- 600 a year are needed, two for each benchtop machine.
- The piece closes one end of the hollow front nose and ties the nose to the base's side wall.
- Datum: the side wall's front face (f = 0, forward positive) and the nose's inner floor (h = 0).
- The nose's inside runs through (f, h) = (0, 0), (31, 0), (31, 38), (41.5, 38), (47, 83), (25, 105), (0, 105) mm; its corner at (31, 38) has a radius of 3.5.
- The side wall is 25 mm wide and flush with the nose's end. It has two M4 threads, 12 mm deep, at h = 69.5, 6 mm either side of its middle.
- The nose's floor, 3 mm thick, has 4.5 mm holes at f = 8 and 23.
- Load: 160 N upward when someone lifts the machine by its nose.
- The end stays in view.

The cheek has to fill an odd outline and take a lift of 160 N. A folded cap would close the end but give the screws nothing to pull on, so I mill a solid piece from 25 mm aluminium 6061 plate, as wide as the side wall, and anodise it.

Its outline is the nose's inside, with every face towards the nose except the underside set back by 0.5 mm. An extrusion can be a few tenths of a millimetre tight, and over a cheek without clearance such a nose may not go on. The underside stays at h = 0, where the nose's floor is screwed against it. The gap shows at the end as a thin line. The one re-entrant corner keeps the 3.5 mm radius, which a 6 mm cutter can follow.

Two M4 screws go in from the front. Their counterbores run deep and leave 25 mm of metal under the heads, so screws of 35 mm reach 10 mm into the side. Between the two 8 mm counterbores 4 mm of metal remains. A lift at f = 34 tips the nose about the cheek's top edge and loads both screws together with 160 x 34 / 35 = 155 N, which is little for M4.

Two M4 threads in the underside, 9 mm deep, hold the nose's floor.

The part in CadQuery (millimetres):

```python
"""Cheek. Closes an end of the nose and ties it to the side.

Drawn where it sits in the machine: forward is -y, f = -250 - y and h = z - 28; x = 0 is the middle of the side wall.
"""

import cadquery as cq

FRONT = -300
FOOT_H = 25
SIDE_W = 25
SIDE_FRONT = -250
BAR_Z = 97.5
CHEEK_SCREWS, NOSE_SCREWS = (-6, 6), (-273, -258)
NOSE_WALL = 3
# The nose's inside, set back by 0.5 everywhere but at the underside, so that a tight extrusion still goes on
CHEEK_OUTLINE = [(SIDE_FRONT, 28), (-280.5, 28), (-280.5, 66.5), (-291.05, 66.5), (-296.47, 110.82), (-274.79, 132.5), (SIDE_FRONT, 132.5)]
PITCH = {3: 0.5, 4: 0.7, 5: 0.8, 6: 1, 8: 1.25}
CORE = {3: 2.5, 4: 3.3, 5: 4.2, 6: 5, 8: 6.8}
CLEAR = {3: 3.4, 4: 4.5, 5: 5.5, 6: 6.6, 8: 9}
SINK = {3: (6.5, 3.3), 4: (8, 4.3), 5: (9.5, 5.3), 6: (11, 7)}  # counterbores for ISO 4762
DOWN = (0, 0, -1)

cheek = (
    cq.Workplane("YZ", origin=(-SIDE_W / 2, 0, 0))
    .polyline(CHEEK_OUTLINE)
    .close()
    .extrude(SIDE_W)
    .edges(cq.selectors.NearestToPointSelector((0, -280.5, 66.5)))
    .fillet(3.5)
)

cheek = (
    cheek.copyWorkplane(cq.Workplane("XZ", origin=(0, FRONT, 0)))
    .pushPoints([(x, BAR_Z) for x in CHEEK_SCREWS])
    .cboreHole(CLEAR[4], SINK[4][0], 25)
)

# Tapped M4, 9 deep; local x runs along y
underside = cq.Plane(origin=(0, 0, FOOT_H + NOSE_WALL), xDir=(0, 1, 0), normal=DOWN)
cheek = (
    cheek.copyWorkplane(cq.Workplane(underside))
    .pushPoints([(y, 0) for y in NOSE_SCREWS])
    .cboreHole(CORE[4], 4, 9, depth=9 + 3 * PITCH[4])
)

result = cheek
```
